A folding leg hangs on the head of a chest compression machine by this part. Taking its middle as datum, the head's plastic knuckle bears on it out to 45 mm each side, and the leg's two ears from 45.5 to 75 mm; all bores are 12.2 mm. A cap closes each end, with an M6 thread 8 mm long that begins 2 mm inside its face. The caps must be tight and the leg still swing freely by hand. The leg pulls across the axis with 406 N at worst, shared by both ears. Rain, blood and disinfectant reach it. 6,000 are needed a year.

The bores call for a plain 12 mm pin, and the wet surroundings for stainless. Grade 303 turns easily, so the part is sawn from bright bar and only its ends are machined; the bar's own surface is the bearing.

The load is modest. Each ear takes 203 N, and from the middle of an ear to the knuckle's edge is 15 mm, so bending gives 203 x 15 / 170 = 18 MPa.

The ends settle the free hinge. The 12 mm part is 150.8 mm long, 0.4 mm more than the ears on each side, so the caps tighten against its shoulders and never clamp the leg. Each shoulder carries an M6 stud 10 mm long. Its first 2 mm are a relief of 4.6 mm diameter, where the threading tool runs out, and the other 8 mm fill the cap's thread. Chamfers of 0.5 and 0.7 mm lead shaft and studs in.

The part in OpenSCAD (millimetres):

```openscad
// Hinge shaft.

$fn = 96;

SHAFT_D = 12;
EAR_OUT = 75;
SHAFT_HALF = EAR_OUT + 0.4;
CAP_THREAD = 6;
CAP_THREAD_L = 8;
STUD_RELIEF = 2;

SHAFT_CHAMFER = 0.5;
STUD_CHAMFER = 0.7;
RELIEF_DEPTH = 0.7;

STUD_END = SHAFT_HALF + CAP_THREAD_L + STUD_RELIEF;

// upper half of the profile, from the shaft's edge to the axis
half_profile = [
    [SHAFT_D / 2, SHAFT_HALF - SHAFT_CHAMFER],
    [SHAFT_D / 2 - SHAFT_CHAMFER, SHAFT_HALF],
    // thread reliefs
    [CAP_THREAD / 2 - RELIEF_DEPTH, SHAFT_HALF],
    [CAP_THREAD / 2 - RELIEF_DEPTH, SHAFT_HALF + STUD_RELIEF],
    [CAP_THREAD / 2, SHAFT_HALF + STUD_RELIEF],
    [CAP_THREAD / 2, STUD_END - STUD_CHAMFER],
    [CAP_THREAD / 2 - STUD_CHAMFER, STUD_END],
    [0, STUD_END]
];

module shaft() {
    rotate_extrude()
        polygon(concat(
            half_profile,
            [for (i = [len(half_profile) - 1 : -1 : 0])
                [half_profile[i][0], -half_profile[i][1]]]
        ));
}

shaft();
```
